Behind the fine filter of a clean bench lies a pressurised air chamber. Its rear opening, through which the filter is changed, needs a removable closure.

- Opening: 1,270 x 528 mm; positions are from its centre.
- Foam tape, 4 mm thick, lies between closure and rim, out to 1,298 x 580 mm.
- Twelve standoffs with M4 threads, 7.1 mm in diameter, stand 2.8 mm above the rim at x = ±126, ±378 and ±630, y = ±276. They sit in a welded cabinet, so allow 0.5 mm of error each way.
- Separate stiffening ribs will be welded to the inner face, along y = ±258 and x = ±630.
- Pressure: up to 250 Pa, or 250 x 1.27 x 0.528 = 168 N outward.
- No air may leak.
- Wiped with 70% ethanol; 10 to 40 °C.
- Annual quantity: 600.

168 N over twelve screws is only 14 N each, so strength does not decide this closure; an even squeeze of the tape does. The panel is therefore a flat sheet that lands on the standoffs, which stop it where the 4 mm tape is pressed to 2.8, or by 30%, however hard the screws are turned.

It measures 1,298 x 580 mm, the full outline of the tape. The sheet is 1.2 mm DC01, powder coated. The ribs near the edge hold it straight between the screws, which are 252 mm apart along the long edges and 552 mm apart at the short ends, so it needs no folds of its own. It has no slots, since they would vent the chamber.

The twelve holes are 5.2 mm. Round an M4 screw that gives 0.6 mm of play each way for the welded cabinet, and the rim of the hole still bears on the 7.1 mm standoff. A laser cuts outline and holes together, with no tool to pay for.

The model, in OpenSCAD:

```openscad
// Rear panel.

$fn = 96;

WIDTH = 1460;
WALL = 80;
INSIDE = WIDTH - 2 * WALL;
BASE = 665;
CEILING = 1246;
T = 1.2;
PANEL_H = CEILING - BASE - 1;
LOOSE_4 = 5.2;  // for screws that go into a weldment
SIDES = [1, -1];  // upper and lower row of holes
REAR_HOLES = [for (s = SIDES, x = [-630:252:630]) [x, s * (PANEL_H / 2 - 14)]];

length = INSIDE - 2;
width = PANEL_H;
r = 2;

module holes(places, d) {
    for (p = places)
        translate(p) circle(d = d);
}

linear_extrude(T)
    difference() {
        offset(r) square([length - 2 * r, width - 2 * r], center = true);
        holes(REAR_HOLES, LOOSE_4);
    }
```
